A lift carriage has a horizontal beam, 120 wide, with a leg hanging from each end. This leg joins a linear guide behind it to a pallet finger in front, and holds an air cylinder.

Heights are below the beam's underside, sideways positions from the leg's axis:
- The lower end, with its 4 mm cover, is at 720 and lands on a buffer.
- Back: an 18 mm pad lies against it. Four M12 cap screws pass through leg and pad into the guide, at ±34 sideways and at 95 and 285. They can only be put in from the front.
- Front: a bracket stands out from it, centred at 645. It brings 2.45 kN down, 131 in front of the leg and 140 to the side.
- Front: a cylinder pin with a 12 mm spigot sits at 332, 27.5 to the side away from the load. It takes 1.2 kN, 46 out.

120 a year.

Square tube, 120 × 120, matches the beam above and gives flat faces to the pad and bracket. It is sawn from S235 to 716, which leaves 4 for the cover.

The finger bends the leg both ways: 2.45 × (131 + 60) = 468 N m and 2.45 × 140 = 343 N m. With a 5 wall, the section through the screw holes sees about 12 MPa. Local loads matter more: the screw heads clamp on the back wall, and the cylinder pin puts 1.2 kN × 46 mm = 55 N m into the front one.

The back has four 13.5 holes for the M12 screws. Opposite each, the front has a 22 hole that passes the 18 mm head and its key. One 12.2 hole locates the pin's spigot for welding. All nine are drilled in a jig.

CAD program (CadQuery, mm):

```python
"""Cylinder leg. z runs up from the tube's lower end, 716 below the beam's underside; the back is +y, and the load lies toward -x."""

import math
import cadquery as cq

CLEAR = {4: 4.5, 5: 5.5, 6: 6.6, 8: 9, 10: 11, 12: 13.5, 16: 17.5, 20: 22}  # ISO 273, medium


def four(dx, dy):
    return [(i * dx / 2, j * dy / 2) for j in (-1, 1) for i in (-1, 1)]


TUBE = 120
LEG_WALL = 5
CAP_T = 4
HALF = TUBE / 2
POST_X = 725
BLOCK_Z = 645
PAD_HOLES = four(68, 190)
ACCESS_D = 22  # the pad screws and their key go in through the far wall of the leg
CARRIAGE_TOP, LEG_Z = 955, 115
LEG_L = CARRIAGE_TOP - TUBE - LEG_Z - CAP_T
ROCK_X = 665
ROCK_Z = 190
SWING = 27
LEVER_L = 90
LEVER_EYE = (LEVER_L * math.cos(math.radians(SWING / 2)), LEVER_L * math.sin(math.radians(SWING / 2)))
STROKE = 50
CYLINDER_OUT = 234 + 2 * STROKE
CYLINDER_X, CLEVIS_Z = ROCK_X + LEVER_EYE[0], ROCK_Z - LEVER_EYE[1]
CYLINDER_Z = CLEVIS_Z + CYLINDER_OUT
STUD_SPIGOT = 12
PAD_SCREW_HOLES = [(x, BLOCK_Z + z - LEG_Z - CAP_T) for x, z in PAD_HOLES]
CYLINDER_HOLE = (CYLINDER_X - POST_X, CYLINDER_Z - LEG_Z - CAP_T)


width = TUBE
height = TUBE
wall = LEG_WALL
length = LEG_L

bore = (
    cq.Workplane("XY")
    .rect(width - 2 * wall, height - 2 * wall)
    .extrude(length)
    .edges("|Z")
    .fillet(wall)
)
tube = (
    cq.Workplane("XY")
    .rect(width, height)
    .extrude(length)
    .edges("|Z")
    .fillet(2 * wall)
    .cut(bore)
)

back = cq.Workplane("XZ", origin=(0, HALF, 0))
front = cq.Workplane("XZ", origin=(0, -HALF, 0))

screw_holes = back.pushPoints(PAD_SCREW_HOLES).circle(CLEAR[12] / 2).extrude(wall)
access_holes = front.pushPoints(PAD_SCREW_HOLES).circle(ACCESS_D / 2).extrude(-wall)
spigot_hole = front.pushPoints([CYLINDER_HOLE]).circle((STUD_SPIGOT + 0.2) / 2).extrude(-wall)

result = tube.cut(screw_holes).cut(access_holes).cut(spigot_hole)
```
